A laptop cooling pad has a front half that carries the near side of the laptop, lets air through and folds away underneath. Measure from the hinge axis at mid-width. Open, the top face lies 16.4 mm above the axis and falls toward the user at 11°; the desk is 6.8 mm below the axis. The rear half butts against this part in the plane through the axis square to the deck, 13.4 mm up, and that stops the opening. Two 3 mm coiled spring pins, 3.15 mm or more when free, span x = 101.5 to 141.5 on each side. They must stay fixed in this part and turn in the rear half's knuckles, which fill 97.1 to 119.1. Folded through 173°, it rests on rubber feet at desk level, 105.3 to 113.3 mm behind the axis. It takes 20 N spread over it, and the whole laptop pushes 7.6 N down the slope. Yearly need: 50,000.

The part has to be a thin, open deck with a hinge at one edge and a stop at the other, so I stamp it from 1.5 mm aluminium 5052-H32 in a progressive die. A depth of 115 mm puts the front bend on the desk when open. Folded, the bend lands 113.0 mm behind the axis, just on the feet.

Thirty-six slots of 74 × 4 mm pass the air. The weakest row keeps 70 mm of metal, and 20 N over 115 mm stresses it to about 11 MPa, far below yield.

The front edge turns up into a lip 5.5 mm above the deck to hold the laptop. At the joint a flange turns down, leaning 6.5° so that its knuckles curl round the axis. They are 22 mm long with a 3 mm bore. That is longer than the 17.6 mm of pin in the rear knuckle, so the pin stays here. Eleven ribs, 0.5 mm high, run down each side.

The part in FreeCAD (millimetres):

```python
"""Front panel.

The origin is on the top face at the middle of the joint, 16.4 mm over the hinge axis.
The deck lies flat here and runs along +y, toward the user.
"""

from math import cos, radians, sin, tan
import FreeCAD as App
import Part
from FreeCAD import Vector

WIDTH, DEPTH = 292, 115
T = 1.5  # sheet
R = 1.5  # inside radius of the bends
RO = R + T
STOP_H = 7  # front lip that holds the laptop, over the underside
CORNER = 2  # radius of the blank's corners
SLOT_W, SLOT_PITCH = 4, 8
FRONT_SLOT_L, FRONT_SLOT_Y, FRONT_ROWS = 74, 12, 12
FRONT_COLUMNS, COLUMN_PITCH = 3, 90
RIB_W, RIB_H, RIB_SLOPE, RIB_BLENDS = 3.5, 0.5, 30, (1.5, 1.5)
SIDE_RIB_L, SIDE_RIB_X = 9.5, 136.5
LEAN, FLANGE = 6.5, 7.5  # angle and flat length of the joint flanges
EYE, CURL = 3, 295  # bore and wrap of a knuckle, sized in the die to the H12 hole of the spring pin
KNUCKLE_L = 22
KNUCKLE_INSET = 4.5
SIDES = (-1, 1)
SIN_L, COS_L = sin(radians(LEAN)), cos(radians(LEAN))
AXIS = RO + (RO * (1 - COS_L) + EYE / 2) / SIN_L  # hinge axis under the top face
TONGUE = (AXIS - RO) * COS_L - RO * SIN_L  # flat of the flange up to a curl
FLANGE_PLANE = App.Placement(
    Vector(0, RO * (1 - COS_L), -RO * (1 + SIN_L)), App.Rotation(Vector(1, 0, 0), LEAN - 90)
)
FRONT_KNUCKLE_X = (WIDTH / 2 - KNUCKLE_INSET - KNUCKLE_L, WIDTH / 2 - KNUCKLE_INSET)


def row(count, pitch, middle=0):
    return [middle + (i - (count - 1) / 2) * pitch for i in range(count)]


FRONT_SLOTS = [(x, FRONT_SLOT_Y + i * SLOT_PITCH) for i in range(FRONT_ROWS) for x in row(FRONT_COLUMNS, COLUMN_PITCH)]
SIDE_RIBS = [(side * SIDE_RIB_X, FRONT_SLOT_Y + (i + 0.5) * SLOT_PITCH) for side in SIDES for i in range(FRONT_ROWS - 1)]


def bend(y, z, radius, start, end):
    """Start, middle and end of a bend's arc, on the left end of the panel."""
    angles = [radians(a) for a in (start, (start + end) / 2, end)]
    return [Vector(-WIDTH / 2, y + radius * cos(a), z + radius * sin(a)) for a in angles]


def bent_panel(knuckle_x):
    """Deck with its front lip, joint flange and knuckles."""
    lip_inside = bend(DEPTH - RO, R, R, -90, 0)
    lip_outside = bend(DEPTH - RO, R, RO, 0, -90)
    joint_inside = bend(RO, -RO, R, 90, 180 + LEAN)
    joint_outside = bend(RO, -RO, RO, 180 + LEAN, 90)
    lip_top = [Vector(-WIDTH / 2, y, STOP_H - T) for y in (DEPTH - T, DEPTH)]
    profile = [
        Part.LineSegment(joint_outside[2], lip_inside[0]),
        Part.Arc(*lip_inside),
        Part.LineSegment(lip_inside[2], lip_top[0]),
        Part.LineSegment(lip_top[0], lip_top[1]),
        Part.LineSegment(lip_top[1], lip_outside[0]),
        Part.Arc(*lip_outside),
        Part.LineSegment(lip_outside[2], joint_inside[0]),
        Part.Arc(*joint_inside),
        Part.LineSegment(joint_inside[2], joint_outside[0]),
        Part.Arc(*joint_outside),
    ]
    deck = Part.Face(Part.Wire([curve.toShape() for curve in profile])).extrude(Vector(WIDTH, 0, 0))
    corners = [
        e for e in deck.Edges
        if e.BoundBox.ZMin > STOP_H - T - 0.01 and e.BoundBox.XLength < 0.01
    ]
    deck = deck.makeFillet(CORNER, corners)

    # the flange and its knuckles are drawn flat, with y down the flange
    x0, x1 = knuckle_x
    right = [(WIDTH / 2, 0), (WIDTH / 2, FLANGE), (x1, FLANGE), (x1, TONGUE), (x0, TONGUE), (x0, FLANGE)]
    left = [(-x, y) for x, y in reversed(right)]
    outline = Part.makePolygon([Vector(x, y, 0) for x, y in [*right, *left, right[0]]])
    flange = Part.Face(outline).extrude(Vector(0, 0, T))
    corners = [
        e for e in flange.Edges
        if e.BoundBox.ZLength > T / 2 and abs(e.BoundBox.YMin - FLANGE) < 0.01
    ]
    flange = flange.makeFillet(CORNER, corners)
    flange.Placement = FLANGE_PLANE

    knuckles = []
    for x in (-x1, x0):
        section = Part.Face(Part.makePolygon([
            Vector(x, TONGUE, 0),
            Vector(x + KNUCKLE_L, TONGUE, 0),
            Vector(x + KNUCKLE_L, TONGUE, T),
            Vector(x, TONGUE, T),
            Vector(x, TONGUE, 0),
        ]))
        knuckle = section.revolve(Vector(0, TONGUE, -EYE / 2), Vector(-1, 0, 0), CURL)
        knuckle.Placement = FLANGE_PLANE
        knuckles.append(knuckle)
    return deck.fuse(flange).removeSplitter().multiFuse(knuckles).removeSplitter()


def slot(length, width):
    """A round-ended cutter through the deck."""
    x, r = (length - width) / 2, width / 2
    outline = [
        Part.LineSegment(Vector(-x, -r, 0), Vector(x, -r, 0)),
        Part.Arc(Vector(x, -r, 0), Vector(x + r, 0, 0), Vector(x, r, 0)),
        Part.LineSegment(Vector(x, r, 0), Vector(-x, r, 0)),
        Part.Arc(Vector(-x, r, 0), Vector(-x - r, 0, 0), Vector(-x, -r, 0)),
    ]
    return Part.Face(Part.Wire([curve.toShape() for curve in outline])).extrude(Vector(0, 0, -T))


def bump(length, width, height, slope, root, crown):
    """A blended rib on a patch of sheet."""
    run = height / tan(radians(slope))
    x = (length - width) / 2
    border = (width + run + root) / 2
    half = Part.Face(Part.makePolygon([
        Vector(x, 0, -T / 2),
        Vector(x, border, -T / 2),
        Vector(x, border, 0),
        Vector(x, (width + run) / 2, 0),
        Vector(x, (width - run) / 2, height),
        Vector(x, 0, height),
        Vector(x, 0, -T / 2),
    ]))
    side = half.extrude(Vector(-2 * x, 0, 0))
    end = half.revolve(Vector(x, 0, 0), Vector(0, 0, -1), 180)
    opposite = [s.rotated(Vector(0, 0, 0), Vector(0, 0, 1), 180) for s in (side, end)]
    form = side.multiFuse([end, *opposite]).removeSplitter().Solids[0]

    patch = [f for f in form.Faces if abs(f.CenterOfMass.z) < 1e-5][0]
    inner = [w for w in patch.Wires if not w.isSame(patch.OuterWire)][0]
    form = form.makeFillet(root, inner.Edges)
    top_face = max(form.Faces, key=lambda f: f.CenterOfMass.z)
    return form.makeFillet(crown, top_face.Edges)


def emboss(length, width, height, slope, blends):
    """What a rib adds on top of the deck, and what it takes away one thickness lower."""
    top = bump(length, width, height, slope, *blends)
    hollow = bump(length, width, height, slope, *blends[::-1]).translated(Vector(0, 0, -T))
    return top, hollow


blank = bent_panel(FRONT_KNUCKLE_X)
top, hollow = emboss(SIDE_RIB_L, RIB_W, RIB_H, RIB_SLOPE, RIB_BLENDS)
front_slot = slot(FRONT_SLOT_L, SLOT_W)
slots = [front_slot.translated(Vector(x, y, 0)) for x, y in FRONT_SLOTS]

result = (
    blank
    .cut(slots)
    .multiFuse([top.translated(Vector(x, y, 0)) for x, y in SIDE_RIBS])
    .removeSplitter()
    .cut([hollow.translated(Vector(x, y, 0)) for x, y in SIDE_RIBS])
    .removeSplitter()
)
Part.show(result)
```
